A posable toy robot, up to 170 g, must stand firmly, even on one foot. Its boots are split lengthwise, and this is the outer half of the left one.

Datum: the floor under the ankle, at the seam; y to the rear, z up.

- The shin ends in a 7.6 mm ball, centred at z 7, on a 5.2 mm stem. Above the stem the shin is a disc, 12.6 mm across, centred at z 16.8. Its flanks slope: it is 5.2 mm wide at the rim, 9 mm where it is 9 mm across, and 12.4 mm only at the hub. An O-ring of 4 × 1.2 mm under the ball must be squeezed by 0.25 mm. The boot turns freely and tilts 15° every way, then stops.
- The inner half has 1.7 mm screws at y 6.4, z 5.0 and y −8.3, z 4.2. They reach 4.0 mm past the seam. Round each is a recess 3.7 mm across and 0.7 deep.
- Room: 12 mm outward, 22 mm forward, 16 mm back.
- The two halves together should weigh at least 20 g, to keep the toy's weight low down.
- Pull on the boot: 90 N. Quantity: 200,000 a year.

Weight low down is the boot's main job, so it is cast in zinc and painted. In ABS the same volume would weigh less than a sixth. The heel stays solid but for the screw's pilot and one cored hole, 2.4 mm across and 5 mm deep; the toe is hollow.

The ankle's socket is half a sphere with the ring's seat below it. Its mouth is 6.5 mm across, so the 7.6 mm ball overlaps the metal by more than 0.5 mm all round and can't be pulled out. The mouth widens upward by 15° a side, and its rim stops the tilt.

Two spigots, 3.5 mm across and 0.6 high, fit the inner half's recesses. They keep the halves in line, and lengthen the thread. The pilots are 1.58 mm at the mouth. A web ties the front screw's boss to sole and instep, which avoids thin blades of steel in the die.

A welt widens the foot to 9.3 mm from the seam. The sole rises by 0.6° outward for release.

The part in CadQuery (millimetres):

```python
"""Left boot outer."""

import math
import cadquery as cq

ANKLE_Z = 7
ANKLE_TILT = 15
DRAFT, CORE_DRAFT = 1, 2
PLAY = 0.1  # a side, between mouldings
LEAD_IN = 0.3
SOCKET_PLAY, SOCKET_SHIFT = 0.07, 0.1  # a socket is larger than its ball, and lies toward its O-ring, so that the ball rests on the lip
LEG_RING = (4, 1.2)
BALL_SQUEEZE = 0.25
OVERRUN = 2  # lofts run so far past their parting plane, and are trimmed to it
LEG_BALL_D = 7.6
BOOT_SCREW = (1.7, 6)
ZINC_PILOT = 0.93
SPIGOT_H = 0.7
LEG_WELL_D = 3.5
ANKLE_STEM_D = 5.2
ANKLE_BOSS_D = 9.8
BOOT_ROWS = [  # z, half length, half width (twice), fullness, centre
    (1.2, 15.8, 8.8, 8.8, 3.2, -3.3), (3, 15.7, 8.7, 8.7, 3.2, -3.3), (5, 15.1, 8.5, 8.5, 3.2, -3), (6.3, 13.1, 8.2, 8.2, 3.2, -1.3),
    (8, 10.4, 7.6, 7.6, 3.1, 1), (10, 7.9, 6.8, 6.8, 3, 2.8), (12.4, 5.2, 5.2, 5.2, 2.8, 4)]
WELT_ROWS = [(-0.2, 15.7, 8.7, 8.7, 3.2, -3.3), (0.7, 16.3, 9.3, 9.3, 3.2, -3.3), (1.8, 16.3, 9.3, 9.3, 3.2, -3.3), (2.7, 15.3, 8.3, 8.3, 3.2, -3.3)]
SOLE_DRAFT = 0.6
INSTEP = [(-16.6, 4.4), (-2, 4.4), (-2, 11.6), (-15.8, 5.9)]  # y, z
INSTEP_TIERS = [(5.6, 0), (3.3, 0.45)]  # half width, lift
LACES, LACE_D, LACE_W, LACE_RUN = 7, 0.7, 3.8, (-14.4, -7.2)
ANKLE_DISH = [(3.4, 2.45), (4.2, 2.75, 2), (5.2, 3.15, 6), (6.5, 3.9, 6), (8, 5.1, 3), (8.8, 6.9)]  # radius, height over the ankle, blend
BOOT_SCREWS, BOOT_SCREW_SEAT = [(6.4, 5), (-8.3, 4.2)], 2
BOOT_BOSSES = [(6.6, 9.2), (5, 8.9)]  # round bosses over the screws: diameter, height
BOOT_ROOM = [(0, [(-17.2, 1.6), (0, 1.6), (0, 8.3), (-4.4, 8.3), (-16.2, 4)]),
             (6.1, [(-13.8, 1.85), (0, 1.85), (0, 7.2), (-3, 7.2), (-13, 3.5)])]  # x and outline
BOOT_WEB, ANKLE_BLOCK_Y = 0.8, -3.9  # the web that ties the front boss to sole and instep, as a share of the boss; where the block under the ankle begins
HEEL_CORE = ((9.4, 2.9), 2.4)
BOOT_CORE_L = 5


def slope(degrees):
    return math.tan(math.radians(degrees))


def running_total(steps):
    """The distance covered before each step, and after the last."""
    marks = [0]
    for step in steps:
        marks.append(marks[-1] + step)
    return marks


def passed(marks, run):
    """How many of the marks lie at or before a distance."""
    return sum(mark <= run for mark in marks)


def faired(rows, count):
    """Rows at even steps along the natural cubic spline through the given ones."""
    steps = [math.dist(a[:4], b[:4]) for a, b in zip(rows, rows[1:])]
    marks, columns = running_total(steps), []
    for values in zip(*rows):
        bends = [0] * len(rows)
        for k in [*range(1, len(steps))] * 30:
            turn = (values[k + 1] - values[k]) / steps[k] - (values[k] - values[k - 1]) / steps[k - 1]
            bends[k] = (6 * turn - steps[k - 1] * bends[k - 1] - steps[k] * bends[k + 1]) / (2 * (steps[k - 1] + steps[k]))
        columns.append([])
        for run in (marks[-1] * i / (count - 1) for i in range(count)):
            k = min(passed(marks, run), len(steps)) - 1
            t = (run - marks[k]) / steps[k]
            sag = ((1 - t) ** 3 - (1 - t)) * bends[k] + (t ** 3 - t) * bends[k + 1]
            columns[-1].append((1 - t) * values[k] + t * values[k + 1] + sag * steps[k] ** 2 / 6)
    return list(zip(*columns))


def section(z, half, depth, full, centre, lean, crown):
    """A D-shaped level section that stands out of the parting plane by depth, and leans in by its draft."""
    lean = min(lean, 0.3 * half / depth)
    turns = [k * math.pi / 400 for k in range(201)]
    rises = [depth * math.sin(t) ** (2 / full) for t in turns]
    side = [(half + lean * OVERRUN, -OVERRUN), *(((half - lean * r) * abs(math.cos(t)) ** (2 / crown), r) for t, r in zip(turns, rises))]
    fine = [cq.Vector(v, centre + u) for u, v in side + [(-u, v) for u, v in side[-2::-1]]]
    run = running_total((b - a).Length for a, b in zip(fine, fine[1:]))
    points = [fine[0]]
    for k in range(1, 20):
        s = run[-1] * k / 20
        i = passed(run, s) - 1
        points.append(fine[i] + (fine[i + 1] - fine[i]) * ((s - run[i]) / (run[i + 1] - run[i])))
    points.append(fine[-1])
    ways = [cq.Vector(way, -lean).normalized() * (run[-1] / 20) for way in (1, -1)]
    return (cq.Workplane("XY", origin=(0, 0, z))
            .spline(points, tangents=ways, parameters=list(range(21)), scale=False)
            .close().val())


def half_body(rows, crown=2.4, count=16):
    """A smooth half solid on one side of the parting plane, lofted upward through rows. crown: 2 is round across, 4 nearly flat."""
    rows = faired(rows, count)
    near = [(rows[max(k - 1, 0)], rows[min(k + 1, count - 1)]) for k in range(count)]
    steep = [min(math.hypot(1, (abs(b[1] - a[1]) + abs(b[5] - a[5])) / (b[0] - a[0])), 4) for a, b in near]
    sections = [section(z, half, width, full, centre, slope(DRAFT) * s, crown)
                for (z, half, width, _, full, centre), s in zip(rows, steep)]
    return cq.Workplane(obj=cq.Solid.makeLoft(sections)).cut(inner_side)


def blended(workplane, points):
    """A polygon through (u, v) points; a third number rounds that corner."""
    corners, turns = [cq.Vector(*p[:2]) for p in points], []
    for before, corner, after, given in zip(corners[-1:] + corners, corners, corners[1:] + corners[:1], points):
        if len(given) == 2:
            turns.append([corner])
            continue
        a, b, radius = (before - corner).normalized(), (after - corner).normalized(), given[2]
        half = a.getAngle(b) / 2
        middle = corner + (a + b).normalized() * (radius / math.sin(half) - radius)
        turns.append([corner + a * (radius / math.tan(half)), middle, corner + b * (radius / math.tan(half))])
    outline = workplane.moveTo(turns[0][0].x, turns[0][0].y)
    for k, turn in enumerate(turns):
        if k > 0:
            outline = outline.lineTo(turn[0].x, turn[0].y)
        if len(turn) == 3:
            outline = outline.threePointArc(turn[1], turn[2])
    return outline.close()


def turned(profile, at):
    """A solid of revolution along x at (y, z), through (radius, height) points, blended where they have a third number."""
    plane = cq.Plane((0, *at), (0, 1, 0), (0, 0, -1))
    return blended(cq.Workplane(plane), profile).revolve(360, (0, 0), (0, 1))


def pin(at, d, start, end, draft=DRAFT):
    """A round boss or core pin along x: d across at start, and narrowing toward end by its draft."""
    return turned([(0, start), (d / 2, start), (d / 2 - abs(end - start) * slope(draft), end), (0, end)], at)


def spigot(at, d, root, tip, draft=DRAFT):
    """A pin with a lead-in at its tip."""
    r, lead = d / 2 - abs(tip - root) * slope(draft), math.copysign(LEAD_IN, tip - root)
    return turned([(0, root), (d / 2, root), (r, tip - lead), (r - LEAD_IN, tip), (0, tip)], at)


def rib(across, up, start, end, draft=DRAFT):
    """A rectangular rib or pocket along x: between its limits at start, and narrowing toward end by its draft."""
    (y0, y1), (z0, z1) = across, up
    e = abs(end - start) * slope(draft)
    return (cq.Workplane("YZ", origin=(start, (y0 + y1) / 2, (z0 + z1) / 2))
            .rect(y1 - y0, z1 - z0)
            .workplane(offset=end - start)
            .rect(y1 - y0 - 2 * e, z1 - z0 - 2 * e)
            .loft(ruled=True))


def rounded(points, radius):
    return [(*p, radius) for p in points]


def ruled(levels):
    """A solid along x, straight from one (origin, outline) to the next."""
    wires = [blended(cq.Workplane("YZ", origin=origin), outline).val() for origin, outline in levels]
    return cq.Workplane(obj=cq.Solid.makeLoft(wires, True))


def ring_rise(ball_d, ring, squeeze):
    """How far from a ball's centre an O-ring lies that the ball squeezes by so much."""
    bore, cord = ring
    return math.sqrt(((ball_d + cord) / 2 - squeeze) ** 2 - ((bore + cord) / 2) ** 2)


def ball_socket():
    """Room for the leg's ball, and for the O-ring under it that presses it on the socket's lip."""
    bore, cord = LEG_RING
    rise, r = ring_rise(LEG_BALL_D, LEG_RING, BALL_SQUEEZE), bore / 2 + cord
    seat = (cq.Workplane("XZ", origin=(0, 0, ANKLE_Z))
            .polyline([(0, cord - rise), (-r, cord - rise), (-r, 0.02 - rise - cord / 2), (0, -0.08 - rise - cord / 2)])
            .close().revolve(360, (0, 0), (0, 1)))
    return cq.Workplane("YZ", origin=(0, 0, ANKLE_Z - SOCKET_SHIFT)).sphere(LEG_BALL_D / 2 + SOCKET_PLAY).union(seat)


def ankle_dish():
    """Room for the shin to turn and tilt. The socket's rim is the ankle's stop."""
    r = ANKLE_STEM_D / 2 / math.cos(math.radians(ANKLE_TILT)) + 0.02
    lip = ANKLE_DISH[0][1]
    profile = [(0, 0), (r, 0), (r + lip * slope(ANKLE_TILT), lip), *ANKLE_DISH[1:], (0, ANKLE_DISH[-1][1])]
    return blended(cq.Workplane("XZ", origin=(0, 0, ANKLE_Z)), profile).revolve(360, (0, 0), (0, 1))


inner_side = cq.Workplane("XY").box(60, 120, 120).translate((-30, 0, 0))
ground = cq.Workplane("XY").box(120, 120, 60).translate((0, 0, -30)).rotate((0, 0, 0), (0, 1, 0), -SOLE_DRAFT)


def boot_half(boss_d, room_end):
    """The half of a boot that lies toward +x, hollow from the toe to y = room_end. The floor under the ankle is its origin."""
    (y0, z0), (y1, z1) = INSTEP[-1], INSTEP[-2]
    lift = INSTEP_TIERS[-1][1]
    front, web, top = BOOT_SCREWS[1], BOOT_WEB * boss_d / 2, BOOT_ROWS[-1][0]
    room = (
        ruled([((x - 0.5 * (x == 0), 0, 0), rounded(outline, 0.6)) for x, outline in BOOT_ROOM])
        .cut(pin(front, boss_d, -1, 9, -1.5))
        .cut(rib((front[0] - web, front[0] + web), (0, top), -1, 9, -1.5))
        .cut(pin((0, ANKLE_Z), ANKLE_BOSS_D, -1, 9, -1.5))
        .cut(rib((room_end, BOOT_SCREWS[0][0]), (0, top), -1, 9, -1.5))
    )
    half = half_body(BOOT_ROWS, crown=3.2).union(half_body(WELT_ROWS, crown=3.2, count=7))
    for w, up in INSTEP_TIERS:
        half = half.union(ruled([((x, drop, up - drop), rounded(INSTEP, 0.8)) for x, drop in ((-1, 0), (w - 0.6, 0.12), (w + 0.4, 1))]))
    for k in range(LACES):
        y = LACE_RUN[0] + (LACE_RUN[1] - LACE_RUN[0]) * k / (LACES - 1)
        half = half.union(pin((y, z0 + (z1 - z0) * (y - y0) / (y1 - y0) + lift - 0.18), LACE_D, -1, LACE_W / 2))
    for at, (d, height) in zip(BOOT_SCREWS, BOOT_BOSSES):
        half = half.union(turned([(0, 5), (d / 2 + 0.3, 5), (d / 2, height, 0.6), (0, height)], at))
    return (
        half.cut(inner_side)
        .cut(ground)
        .cut(room)
        .cut(ankle_dish())
        .cut(ball_socket())
        .cut(pin((0, ANKLE_Z - 0.8), 3.6, 0, 6.2, CORE_DRAFT))
    )


def make_left_boot_outer():
    half = boot_half(4.2, ANKLE_BLOCK_Y).cut(pin(*HEEL_CORE, 0, BOOT_CORE_L, CORE_DRAFT))
    for at in BOOT_SCREWS:
        half = half.union(spigot(at, LEG_WELL_D, 0.5, PLAY - SPIGOT_H))
    for at, (d, h) in zip(BOOT_SCREWS, BOOT_BOSSES):
        half = half.cut(pin(at, ZINC_PILOT * BOOT_SCREW[0], -SPIGOT_H, BOOT_SCREW[1] - BOOT_SCREW_SEAT + 0.6))
        half = half.cut(turned([(0, h - 0.3), (d / 2 - 1.4, h - 0.3), (d / 2 - 1.1, h + 0.1), (0, h + 0.1)], at))
    return half


result = make_left_boot_outer()
```
